A spray drone's arm folds at a hinge, and this is the half that belongs to the outer arm; 1,200 a year are needed, for use in pesticide mist. Take the closed joint's end face as x = 0, x outward on the arm's axis and y toward the hinge pin: the 5 mm slotted spring pin stands along z at y = 17 and by its friction in this part holds the unlocked arm where it is put, the other half's two ears, rounded to 5.5 mm about it, leave a 12.1 mm slot for this part and two 0.5 mm shims, and the other half has a flat leaning 25 degrees, against which the arm must stop at 130 degrees. A 40 mm tube is bonded in from x = 14 with a 4 mm cross pin, 6 mm long, through one wall at x = 46 on the side away from the hinge pin, a lock sleeve pulls inward on a shoulder at x = 16 with a bore of 48 mm before it and 44.3 mm after, 10 mm of wires pass through, and full thrust puts 41 N m on the closed face.

Closed, the joint must carry 41 N m through its end face and the sleeve's shoulder, not through the pin. Most of the part is round, so I turn it from 6061-T6, mill the knuckle and anodise it.

A 47.4 mm collar ends at x = 16 and gives the sleeve its shoulder. Behind it the barrel is 44 mm, so the sleeve slides along it when the arm is unlocked. The socket is 40.3 mm, which leaves 0.3 mm on the diameter for glue, and runs from x = 14 to 66 for a 52 mm bond. The cross pin presses in at x = 46.

The tongue is 11 mm thick. With two shims that makes 12.0 mm in a 12.1 mm slot. It is rounded to 5.5 mm about the pin. The pin's hole is 5.0 mm, the spring pin's nominal size, so that the pin springs against it. A flat leaning 25 degrees meets its partner after 180 - 2 × 25 = 130 degrees.

The 20 mm wire hole has a 2 mm radius at its mouth, since the wires bend over it at every fold. With plain 3.2 mm corners, the room milled for the other half's ears would reach to 9.1 mm from the axis and break into this hole on both sides of the tongue. It would leave two slots about 4 mm wide and 12.5 mm long, whose sharp edges can cut into the wires. So the room stops 11 mm from the axis: this leaves a 1 mm wall round the hole, which the ears clear by 0.4 mm. The room still cuts into the mouth's radius, and the edges there are rounded to 0.5 mm by hand before the part is anodised.

The part in CadQuery (millimetres):

```python
"""Hinge tongue."""

import math
import cadquery as cq

BOTH = (1, -1)
LEAD_IN = 0.5
BOND_PLAY = 0.3  # on the diameter of a bonded tube, for its tolerance and the glue line
PIN_PRESS = 0.02  # a dowel's hole is reamed this much under size


def sin(angle):
    return math.sin(math.radians(angle))


def cos(angle):
    return math.cos(math.radians(angle))


def tan(angle):
    return math.tan(math.radians(angle))


TUBE_D = 40
BARREL_D, SOCKET_D, CABLE_BORE, MOUTH_R, END_WALL = 44, TUBE_D + BOND_PLAY, 20, 2, 14
TONGUE_L = 66
BAND_L = 10
BAND_D = 43
TONGUE_PIN_X = 46
SHEAR_PIN_D = 4
COLLAR_D, COLLAR_L = 47.4, 16
PIN_OFFSET = 17
PIN_D = 5
KNUCKLE_R = 5.5
FOLD_ANGLE = 130
TONGUE_W = 11
KNUCKLE_ROOM = 12.5
KNUCKLE_SIDE = 5.5
BORE_WALL = 1  # between the wire hole and the room for the fork's ears
KNUCKLE_FILLET = 6.2
SLEEVE_D = 55


def along_x(points):
    """A half section of (x, radius) corners, turned about x."""
    return cq.Workplane("XY").polyline(points).close().revolve(360, (0, 0, 0), (1, 0, 0))


RELIEF_ANGLE = (180 - FOLD_ANGLE) / 2


def barrel_corners(length, way):
    """Diameter and x from the socket's mouth over the band to the barrel."""
    return [(d, way * x) for d, x in ((BAND_D - 2 * LEAD_IN, length), (BAND_D, length - LEAD_IN), (BAND_D, length - BAND_L), (BARREL_D, length - BAND_L - 0.5))]


def socket_corners(length, way):
    """Diameter and x from the socket's mouth to the cable bore."""
    return [(d, way * x) for d, x in ((SOCKET_D + 2 * LEAD_IN, length), (SOCKET_D, length - LEAD_IN), (SOCKET_D, END_WALL), (CABLE_BORE + 2 * LEAD_IN, END_WALL), (CABLE_BORE, END_WALL - LEAD_IN))]


def socket_end(length, way):
    return [(x, d / 2) for d, x in (*barrel_corners(length, way)[::-1], *socket_corners(length, way), (CABLE_BORE, -way * KNUCKLE_R))]


def cable_mouth(way):
    """The flare from the knuckle's end to the cable bore. It ends in an arc, over which the wires bend."""
    nose = -way * (KNUCKLE_R + 0.3)
    radius = CABLE_BORE / 2 + MOUTH_R
    return (
        cq.Workplane("XY")
        .moveTo(way * MOUTH_R, 0)
        .lineTo(nose, 0)
        .lineTo(nose, radius)
        .lineTo(0, radius)
        .threePointArc((way * MOUTH_R * (1 - cos(45)), radius - MOUTH_R * sin(45)), (way * MOUTH_R, CABLE_BORE / 2))
        .close()
        .revolve(360, (0, 0, 0), (1, 0, 0))
    )


def knuckle_room(way):
    """What comes off a hinge half so that it can fold. It leaves the end face, the knuckle and the slant that is the folded stop."""
    slant_x = way * 14 / tan(RELIEF_ANGLE)
    corners = [(0, -40), (-way * 30, -40), (-way * 30, PIN_OFFSET + 25), (slant_x, PIN_OFFSET + 25), (slant_x, PIN_OFFSET + 14), (0, PIN_OFFSET)]
    return (
        cq.Sketch()
        .polygon([*corners, corners[0]])
        .push([(0, PIN_OFFSET)])
        .circle(KNUCKLE_R, mode="s")
        .reset()
        .vertices(
            cq.selectors.NearestToPointSelector((0, PIN_OFFSET - KNUCKLE_R, 0))
            + cq.selectors.NearestToPointSelector((way * KNUCKLE_R * cos(RELIEF_ANGLE), PIN_OFFSET + KNUCKLE_R * sin(RELIEF_ANGLE), 0))
        )
        .fillet(KNUCKLE_FILLET)
        .reset()
    )


def tongue_reliefs():
    """The room for the fork's ears, across the arm. It leaves a wall round the wire hole."""
    return (
        cq.Sketch()
        .push([(KNUCKLE_SIDE + 15, side * (TONGUE_W / 2 + 15)) for side in BOTH])
        .rect(30, 30)
        .reset()
        .circle(CABLE_BORE / 2 + BORE_WALL, mode="s")
        .reset()
        .vertices()
        .fillet(3.2)
        .reset()
    )


tongue = along_x([(-KNUCKLE_R, COLLAR_D / 2), (COLLAR_L, COLLAR_D / 2), (COLLAR_L, BARREL_D / 2), *socket_end(TONGUE_L, 1)])
tongue = tongue.cut(cq.Workplane("XY").placeSketch(knuckle_room(1)).extrude(SLEEVE_D / 2, both=True))
tongue = tongue.cut(cq.Workplane("YZ").workplane(offset=KNUCKLE_ROOM).placeSketch(tongue_reliefs()).extrude(-30))
tongue = tongue.cut(cable_mouth(1))  # the edges left in the mouth are rounded to 0.5 mm by hand
tongue = tongue.cut(cq.Workplane("XY").center(0, PIN_OFFSET).circle(PIN_D / 2).extrude(SLEEVE_D / 2, both=True))
tongue = tongue.cut(cq.Workplane("XZ").center(TONGUE_PIN_X, 0).circle((SHEAR_PIN_D - PIN_PRESS) / 2).extrude(BARREL_D))

result = tongue
```
